Carries the right track of a pool robot. Datum: midway between the wheel axles, on the frame's outer face; positions are (rearward, up) in mm.

- Chassis: six 7 mm bosses at (0 and ±158, ±33), ending 4 mm outboard; 3.5 mm screws. Hood: 2.9 mm screws at (−221, 31) and (−231, −5).
- Wheels: 10 mm stub axles at (±176.5, 0); the wheel bushes begin 8.3 mm outboard.
- Track: lug tips run 58.4 mm above and below the axles, to 28 mm outboard. The floor pushes them inward.
- Idler gear at (−211, −7.3): bore 9.65 mm, narrowing to 9.4 mm outboard, 12 mm wide, from 2.5 mm outboard; 530 N if the brush jams. An 18 mm cap and a 3.5 mm screw in the pin's end keep it on.
- Brush bush: 14 mm, at (−210, −29). Drive housing: 20.6 mm, passes at (−135.3, 0).
- Side cover: 24 mm hooks at (0 and ±105, ±46), 12 mm posts at (±95, 0).
- Pool water; 100,000 a year.

So many bearings and seats in one plane call for one moulding. Glass-filled polypropylene is stiff, hardly takes up water and stands chlorine.

The base is a 3 mm plate with round ends. The jammed idler sets the strength: 530 N acts 6.1 mm from the root of its 9.4 mm pin, about 40 MPa. To keep the pin upright, a ring and seven ribs, 7 mm high, spread from it over the inner face, one of them along the load. At a sharp root the 40 MPa would peak at 100 MPa or more, and this material breaks at about 80. So the pin rises from its collar with a radius of 0.8 mm, which raises the 40 MPa only 1.7 times, to about 70. That radius reaches past the edge of the idler's bore, and would lift the idler against its cap: the idler's designer is asked for a 1 mm chamfer at the bore's inboard end, which clears it.

Two rails, 270 mm long and 29 mm high, run 0.7 to 1.1 mm inside the track's lugs, so the floor cannot push the runs in. Short ribs prop them.

Six sockets fit closely over the chassis bosses, so the bosses bear the weight and the screws only clamp. The four end sockets are 1.2 mm longer than wide, because a moulding this long shrinks by varying amounts. Crossed gussets brace the axle bosses, whose holes are 0.08 mm under the axles for a press fit.

CAD program (build123d, mm):

```python
"""Right frame. From the brief's datum, x points rearward, y down and z outboard: it is drawn as the left frame, with y up, and mirrored at the end."""

import math
from build123d import *

WALL = 2.5
DRAFT = 1.0
LEAST_DRAFT = 0.55
PRESS = 0.08
ROOT = 0.8  # radius at the roots of all that stands on the plate's outer face, and of the idler's pin on its collar; on the inner face it is half that
BIG, SMALL = 3.5, 2.9
PILOT = {BIG: 2.8, SMALL: 2.3}
CLEAR = {BIG: 3.9, SMALL: 3.2}
BOSS = {BIG: 7.0, SMALL: 6.0}
FRAME_T = 3
FRAME_R = 60.6
AXLE_Z = 66
BELT_R = 61
BELT_T = 3
LUG_H = 2.9
WHEEL_R, WHEEL_TEETH, RUN_TEETH = 61.3, 38, 34
BELT_PITCH = 2 * math.pi * (WHEEL_R + BELT_T / 2) / WHEEL_TEETH  # of the fitted track, in the middle of its thickness
AXLE_Y = RUN_TEETH * BELT_PITCH / 2
RIM_Z = (3.5, 31)
HUB_Z = (9.5, 28)
AXLE_D = 10
BUSH_D = 14
BUSH_L = 7
BUSH_FLANGE = 1.2
MODULE = 1.5
RING_TEETH, PINION_TEETH, SUN_TEETH, IDLER_TEETH, BRUSH_TEETH = 72, 17, 30, 17, 12
GEAR_Z = 2.5
DRIVE_Y = -AXLE_Y + MODULE * (RING_TEETH - PINION_TEETH) / 2
BRUSH_Y, BRUSH_Z = -210, 37
BRUSH_REACH = math.hypot(BRUSH_Y + AXLE_Y, BRUSH_Z - AXLE_Z)
SUN_TO_IDLER, IDLER_TO_BRUSH = MODULE * (SUN_TEETH + IDLER_TEETH) / 2, MODULE * (IDLER_TEETH + BRUSH_TEETH) / 2
IDLER_ANGLE = math.degrees(math.atan2(BRUSH_Z - AXLE_Z, BRUSH_Y + AXLE_Y)
                           - math.acos((SUN_TO_IDLER ** 2 + BRUSH_REACH ** 2 - IDLER_TO_BRUSH ** 2) / (2 * SUN_TO_IDLER * BRUSH_REACH)))
IDLER_Y = -AXLE_Y + SUN_TO_IDLER * math.cos(math.radians(IDLER_ANGLE))
IDLER_Z = AXLE_Z + SUN_TO_IDLER * math.sin(math.radians(IDLER_ANGLE))
IDLER_FACE, IDLER_PIN = 12, 9.4  # the idler's width, and its pin's diameter at the root; a jammed brush puts 270 N on each of the idler's two meshes, together 530 N on the pin
IDLER_RING, IDLER_RIB = 15, (2.1, 7)  # behind the idler's pin: the ring's diameter, and the thickness and height of its ribs
IDLER_RIBS = [(-38, 38), (-8, 44), (36, 46), (90, 32), (142, 22), (210, 18), (273, 14)]  # direction and length; the first lies along the load
IDLER_END, BRUSH_GEAR_END, SUN_END = (GEAR_Z + IDLER_FACE + more for more in (0.2, 0.5, 1.3))
FRAME_SCREWS = [(y, z) for y in (-158, 0, 158) for z in (-33, 33)]
FRAME_SEAT = 4
RAIL_L, RAIL_RIBS = 270, (20, 50, 84, 124)
COVER_POSTS, COVER_HOOKS = [(-95, 0), (95, 0)], [(y, z) for y in (-105, 0, 105) for z in (-46, 46)]
HOOK_W = 24
HOOD_SCREWS = [(-AXLE_Y - 54.5 * math.cos(math.radians(a)), AXLE_Z + 54.5 * math.sin(math.radians(a))) for a in (35, -5)]
SNOUT_D = 20.6
CUT = Mode.SUBTRACT


def tan(angle):
    return math.tan(math.radians(angle))


def rect(w, h, r=0, x=0, y=0):
    return [(x - w / 2, y - h / 2, r), (x + w / 2, y - h / 2, r), (x + w / 2, y + h / 2, r), (x - w / 2, y + h / 2, r)]


def outline(corners, inset=0, z=0):
    """A closed line through corners (x, y, radius), counter-clockwise, moved inward by inset."""
    points, runs = [Vector(c[0], c[1], z) for c in corners], []
    for k, (p, c) in enumerate(zip(points, corners)):
        a, b = (p - points[k - 1]).normalized(), (points[(k + 1) % len(points)] - p).normalized()
        turn = math.atan2(a.cross(b).Z, a.dot(b))
        p += Vector(-a.Y - b.Y, a.X + b.X).normalized() * (inset / math.cos(turn / 2))
        if len(c) > 2 and c[2]:
            r = max(c[2] - inset * math.copysign(1, turn), 0.3)
            leg = r * abs(math.tan(turn / 2))
            runs.append((p - a * leg, p + (b - a).normalized() * r * (1 / math.cos(turn / 2) - 1), p + b * leg))
        else:
            runs.append((p,))
    edges = []
    for run, following in zip(runs, runs[1:] + runs[:1]):
        if len(run) == 3:
            edges.append(Edge.make_three_point_arc(*run))
        if (following[0] - run[-1]).length > 1e-6:
            edges.append(Edge.make_line(run[-1], following[0]))
    return Wire(edges)


def lofted(*wires):
    return Solid.make_loft(list(wires), ruled=True)


def stepped(corners, *levels, on=Plane.XY):
    """A solid through one outline at levels (z, inset)."""
    return on * lofted(*(outline(corners, inset, z) for z, inset in levels))


def prism(corners, z0, z1, draft=0, inset=0, on=Plane.XY):
    """An outline at z0, drawn to z1; it narrows on the way by the draft."""
    if draft:
        return stepped(corners, (z0, inset), (z1, inset + abs(z1 - z0) * tan(draft)), on=on)
    return on * Solid.extrude(Face(outline(corners, inset, z0)), (0, 0, z1 - z0))


def turned(*profile, at=(0, 0), on=Plane.XY):
    """A profile (r, z), revolved."""
    face = Face(Wire.make_polygon([(r, 0, z) for r, z in profile]))
    return on * Solid.revolve(face, 360, Axis.Z).moved(Pos(*at))


def rod(at, d, z0, z1, draft=0, on=Plane.XY):
    """A round of diameter d at z0, which narrows toward z1 by the draft."""
    return turned((0, z0), (d / 2, z0), (d / 2 - abs(z1 - z0) * tan(draft), z1), (0, z1), at=at, on=on)


def pilot(at, size, mouth, floor, on=Plane.XY):
    """The cored hole for a thread-forming screw, with its lead-in."""
    r, way = PILOT[size] / 2 + 0.05, math.copysign(1, floor - mouth)
    return turned((0, mouth), (r + 0.4, mouth), (r, mouth + 0.4 * way), (r - abs(floor - mouth) * tan(LEAST_DRAFT), floor), (0, floor), at=at, on=on)


def stadium(r, half=AXLE_Y):
    return rect(2 * (half + r), 2 * r, r)


def hook_slot(x, y):
    return rect(HOOK_W + 2, 4.4, 0, x, y - math.copysign(1.2, y))


def frame_socket(at, t=0):
    """It takes a boss of the chassis closely, so that the screw bears no weight; those at the ends leave it free lengthwise. With t, the wall round it."""
    d = BOSS[BIG] + 0.2
    return prism(rect(d + (1.2 if at[0] else 0), d, d / 2, *at), FRAME_SEAT + t, -FRAME_T, -0.7, -t)


def idler_ribs():
    """A ring and ribs on the frame's inner face keep the idler's pin upright when the brush jams."""
    (thick, high), r = IDLER_RIB, IDLER_RING / 2
    top = -FRAME_T - high
    with BuildPart() as star:
        add(rod((0, 0), IDLER_RING, -FRAME_T, top, LEAST_DRAFT))
        for angle, length in IDLER_RIBS:
            side = [(0, -FRAME_T), (0, top), (r, top), (length - 0.1, -FRAME_T - 1), (length, -FRAME_T)]
            add(Rot(Z=angle) * (prism(side, -5, 5, on=Plane.XZ) & prism(rect(200, thick), -FRAME_T, top, LEAST_DRAFT)))
        add(rod((0, 0), IDLER_RING - 2 * thick, -FRAME_T, top, -LEAST_DRAFT), mode=CUT)
        add(Rot(Z=IDLER_RIBS[0][0]) * prism(rect(IDLER_RING - thick, thick), -FRAME_T, top, LEAST_DRAFT))
    return star.part


def make_left_frame():
    brush, idler = (BRUSH_Y, BRUSH_Z - AXLE_Z), (IDLER_Y, IDLER_Z - AXLE_Z)
    boss_end = HUB_Z[0] - BUSH_FLANGE - 0.3
    with BuildPart() as frame:
        add(prism(stadium(FRAME_R), -FRAME_T, 0))
        for y in (-AXLE_Y, AXLE_Y):
            add(rod((y, 0), 16.2, 0, boss_end, DRAFT))
            add([lofted(outline(rect(30, 2)), outline(rect(18, 1.7), z=boss_end - 1)).rotate(Axis.Z, a).moved(Pos(y, 0)) for a in (45, 135)])
        for s in (-1, 1):  # rails under the belt's runs
            add(prism(rect(RAIL_L, 2.8, 0, 0, s * (BELT_R - LUG_H - 1.8)), 0, RIM_Z[1] - 2, 0.7))
            add([prism(rect(2.4, 14, 0, end * y, s * 50), 0, 20, DRAFT) for y in RAIL_RIBS for end in (-1, 1)])
        add([frame_socket(at, WALL) for at in FRAME_SCREWS] + [rod(at, 17, 0, 6, DRAFT) for at in COVER_POSTS])
        add([rod(idler, IDLER_PIN + 3.6, 0, GEAR_Z - 0.1, DRAFT), rod(idler, IDLER_PIN, GEAR_Z - 0.1, IDLER_END, LEAST_DRAFT), rod(brush, BUSH_D + 5.4, -FRAME_T, -BUSH_L, DRAFT)])
        fillet(frame.edges().filter_by(lambda edge: abs((edge @ 0.5).Z - GEAR_Z + 0.1) < 0.01 and abs(edge.length - math.pi * IDLER_PIN) < 0.01), ROOT)  # root of the idler's pin; a chamfer in the idler's bore clears it
        plate = frame.faces().sort_by(SortBy.AREA)[-2]
        fillet([edge for wire in plate.inner_wires() for edge in wire.edges()], ROOT)
        add(Pos(*idler) * idler_ribs())
        back = frame.faces().sort_by(SortBy.AREA)[-1]
        fillet([edge for wire in back.inner_wires() for edge in wire.edges()], ROOT / 2)
        add([frame_socket(at) for at in FRAME_SCREWS] + [rod(at, 12.2, 0, 6, -3) for at in COVER_POSTS], mode=CUT)
        add([prism(rect(CLEAR[BIG] + (0.8 if y else 0), CLEAR[BIG], CLEAR[BIG] / 2, y, z), FRAME_SEAT, FRAME_SEAT + WALL) for y, z in FRAME_SCREWS], mode=CUT)
        add([rod((y, z - AXLE_Z), CLEAR[SMALL], -FRAME_T, 0) for y, z in HOOD_SCREWS], mode=CUT)
        add([rod((y, 0), AXLE_D - PRESS, -FRAME_T, boss_end) for y in (-AXLE_Y, AXLE_Y)] + [rod(brush, BUSH_D, -BUSH_L, 0), pilot(idler, BIG, IDLER_END, -1.3)], mode=CUT)
        add(rod((DRIVE_Y, 0), SNOUT_D + 0.4, 0, -FRAME_T, -5), mode=CUT)
        add([prism(hook_slot(*at), -FRAME_T, 0) for at in COVER_HOOKS], mode=CUT)
    return frame.part


with BuildPart() as frame:
    add(make_left_frame())
    mirror(about=Plane.XZ, mode=Mode.REPLACE)

result = frame.part
```
